A damper's spare oil and its nitrogen share one cylinder, clamped to the car by its outside. From its top face downward: an adjuster housing screws in with an M46 × 1 thread 10 mm long and seals on a 44 mm bore at 16.7 mm; a floating piston slides in that bore between 25 and 111 mm; and an end cap, sealing at 116.5 mm, rests on a snap ring of 1.6 mm round wire centred at 126 mm. To service it, the cap is pushed up and the ring taken out, and the cap's seal must then come back past the ring's place unhurt. Design pressure is 5 MPa, the mass should be low, and stones and salt water hit the outside. We build 1,200 a year.

Aluminium 6061 tube is light, and I turn it, hone the bore and anodise it black. At 49.5 mm outside, the wall is 2.75 mm and sees 5 × 22 / 2.75 = 40 MPa of hoop stress.

The M46 thread's relief, at 46.2 mm, would leave only 1.65 mm there. So the top 20 mm is 51 mm across, which leaves 2.4 mm.

The wire's groove is 45.8 mm across with a round lower flank, so the cap's load of 5 × 1,520 = 7.6 kN beds the ring into it. The wall left is 1.85 mm, or 277 mm²; that is 27 MPa on average, with bending on top. It is the place to watch in a pressure test.

Above the groove a long ramp leads back to the bore, so a seal slides over it on the way in without being cut. On the way out the cap's seal springs out to about 45 mm in the groove, and a square edge where the lower flank joins the 44 mm bore could cut it. So I round that edge to a 0.3 mm radius and polish it; the wire keeps 0.65 mm of its 0.8 mm wide flank to bed on. The tube ends at 130 mm with a lead-in chamfer.

The model, in CadQuery:

```python
"""Reservoir tube."""

import math

import cadquery as cq

BORE = 44  # honed
PLUG_THREAD = 46
PLUG_PITCH = 1
MOUTH_L = 12
MOUTH_RELIEF = 46.2
RELIEF_W = 2
CAN_D, CAN_L, CAN_BAND_D, CAN_BAND_L = 49.5, 130, 51, 20
WIRE, WIRE_GROOVE, WIRE_Z = 1.6, 45.8, -126
WIRE_D = WIRE_GROOVE - WIRE
EDGE_R = 0.3  # polished; lets the cap's seal out past the wire's groove
MOUTH_MINOR = PLUG_THREAD - 0.9 * PLUG_PITCH  # the thread's crests clear the plug's O-ring
MOUTH = [(BORE, -MOUTH_L - 1.5), (MOUTH_MINOR, -MOUTH_L), (PLUG_THREAD, -MOUTH_L), (PLUG_THREAD, 0)]
CAN = [(CAN_D - 1.2, -CAN_L), (CAN_D, 0.6 - CAN_L), (CAN_D, -CAN_BAND_L - 2), (CAN_BAND_D, -CAN_BAND_L),
       (CAN_BAND_D, -0.4), (CAN_BAND_D - 0.8, 0)]
CAN_INSIDE = [(BORE + 1.2, -CAN_L), (BORE, 1.2 - CAN_L)] + MOUTH


def turned(outline):
    """Revolves an outline about z."""
    points = [(0, outline[0][1]), *((d / 2, z) for d, z in outline), (0, outline[-1][1])]
    return cq.Workplane("XZ").polyline(points).close().revolve(360, (0, 0), (0, 1))


relief = cq.Workplane("XY", origin=(0, 0, -MOUTH_L)).circle(MOUTH_RELIEF / 2).circle(BORE / 2).extrude(RELIEF_W)

# The rounded edge runs from the bore into the groove's round flank
edge_x = BORE / 2 + EDGE_R - 0.001  # a hair into the bore, for a clean cut
edge_z = WIRE_Z - math.sqrt((WIRE / 2 + EDGE_R) ** 2 - (edge_x - WIRE_D / 2) ** 2)
edge_mid = EDGE_R * math.sqrt(0.5)
share = WIRE / (WIRE + 2 * EDGE_R)
edge_end = (WIRE_D / 2 + share * (edge_x - WIRE_D / 2), WIRE_Z + share * (edge_z - WIRE_Z))

wire_mid = WIRE / 2 * math.sqrt(0.5)
wire_seat = (
    cq.Workplane("XZ")
    .moveTo((BORE - 1) / 2, edge_z)
    .lineTo(edge_x - EDGE_R, edge_z)
    .threePointArc((edge_x - edge_mid, edge_z + edge_mid), edge_end)
    .threePointArc((WIRE_D / 2 + wire_mid, WIRE_Z - wire_mid), (WIRE_GROOVE / 2, WIRE_Z))
    .lineTo(WIRE_GROOVE / 2, WIRE_Z + 1)
    .lineTo((BORE - 1) / 2, WIRE_Z + 4.5)  # the ramp leads the seals back into the bore
    .close()
    .revolve(360, (0, 0), (0, 1))
)

result = turned(CAN).cut(turned(CAN_INSIDE)).cut(relief).cut(wire_seat)
```
